Three of these turn a crankshaft's motion into the stroke of a pressure washer's plungers.
- Crank end: a hardened journal, 34.95 mm across and 17 mm wide, 4.6 mm off the shaft's axis. Journals are 35 mm apart, with 25 mm necks 18 mm long between them.
- The shaft is in one piece. It can be pushed endwise through the rods and turned on the way.
- Plunger end: a 10 mm hardened pin, 44 mm from the journal's centre, in a slot 10.5 mm wide whose floor is 10 mm beyond the pin.
- Load: 5.15 kN of push on each turn at 3,400 rpm; hardly any pull.
- Lubrication is by splashed oil only.
- 24,000 a year, at low cost.

Since the shaft can be threaded through, the big end needs no cap or screws. The rod is one die casting in A380, and both eyes are bored in one set-up. At 16 mm wide it fits the 18 mm necks, where it can shift sideways from one throw to the next. Lead-ins of 0.5 mm a side help it onto each journal.

The aluminium runs directly on the hardened journal. Between the lead-ins 14.3 mm of bore carry the load: 5,150 / (35 × 14.3) = 10 MPa. At the pin the pressure is five times that, so a bronze-lined bush goes into a 12 mm bore. The small end is 10 mm wide and 18 mm across, and clears the slot's floor.

The shank is an I-section with about 98 mm² at its pockets, which gives 53 MPa. A 3 mm hole in each eye lets splashed oil in.

The part in CadQuery (millimetres):

```python
"""Connecting rod."""

from math import radians, tan
import cadquery as cq

DRAFT = 1.5
LEAD_IN, LEAD_ANGLE = 0.5, 30  # a side, at both ends of the journal's bore
ROD_L = 44
JOURNAL_D = 35
BIG_OD, BIG_W, SMALL_OD, SMALL_W, SMALL_BORE, OIL_HOLE = 45, 16, 18, 10, 12, 3


def boss(d, z1, y=0):
    """A cone that is d across at its free end z1."""
    return (
        cq.Workplane("XY", origin=(0, y, 0))
        .circle(d / 2 + z1 * tan(radians(DRAFT)))
        .extrude(z1, taper=DRAFT)
    )


def rod_casting():
    web = (
        cq.Workplane("XY")
        .polyline([
            (6.5, -ROD_L), (7.5, -ROD_L + 16), (12, -17),
            (-12, -17), (-7.5, -ROD_L + 16), (-6.5, -ROD_L),
        ])
        .close()
        .extrude(SMALL_W / 2 - 0.5, taper=DRAFT)
    )
    pocket = (
        cq.Workplane(cq.Plane((0, -29, SMALL_W / 2), (1, 0, 0), (0, 0, -1)))
        .placeSketch(cq.Sketch().rect(7, 10).vertices().fillet(3))
        .extrude(SMALL_W / 2 - 2, taper=5)
    )
    half = (
        boss(BIG_OD, BIG_W / 2)
        .union(boss(SMALL_OD, SMALL_W / 2, -ROD_L))
        .union(web)
        .cut(pocket)
        .faces(cq.selectors.NearestToPointSelector((0, -29, 2)))
        .edges()
        .fillet(1)
    )
    return half.union(half.mirror("XY"))


lead = LEAD_IN / tan(radians(LEAD_ANGLE))
journal_bore = (
    cq.Workplane("XZ")
    .polyline([
        (0, -BIG_W / 2),
        (JOURNAL_D / 2 + LEAD_IN, -BIG_W / 2),
        (JOURNAL_D / 2, -BIG_W / 2 + lead),
        (JOURNAL_D / 2, BIG_W / 2 - lead),
        (JOURNAL_D / 2 + LEAD_IN, BIG_W / 2),
        (0, BIG_W / 2),
    ])
    .close()
    .revolve(360, (0, 0, 0), (0, 1, 0))
)
small_bore = cq.Workplane("XY", origin=(0, -ROD_L, 0)).circle(SMALL_BORE / 2).extrude(BIG_W / 2, both=True)

# the small end's oil hole looks up at work
big_oil_hole = cq.Workplane("XZ", origin=(0, BIG_OD / 2 + 1, 0)).circle(OIL_HOLE / 2).extrude(9)
small_oil_hole = cq.Workplane("YZ", origin=(SMALL_OD / 2 + 1, -ROD_L, 0)).circle(OIL_HOLE / 2).extrude(-9)

result = rod_casting().cut(journal_bore).cut(small_bore).cut(big_oil_hole).cut(small_oil_hole)
```
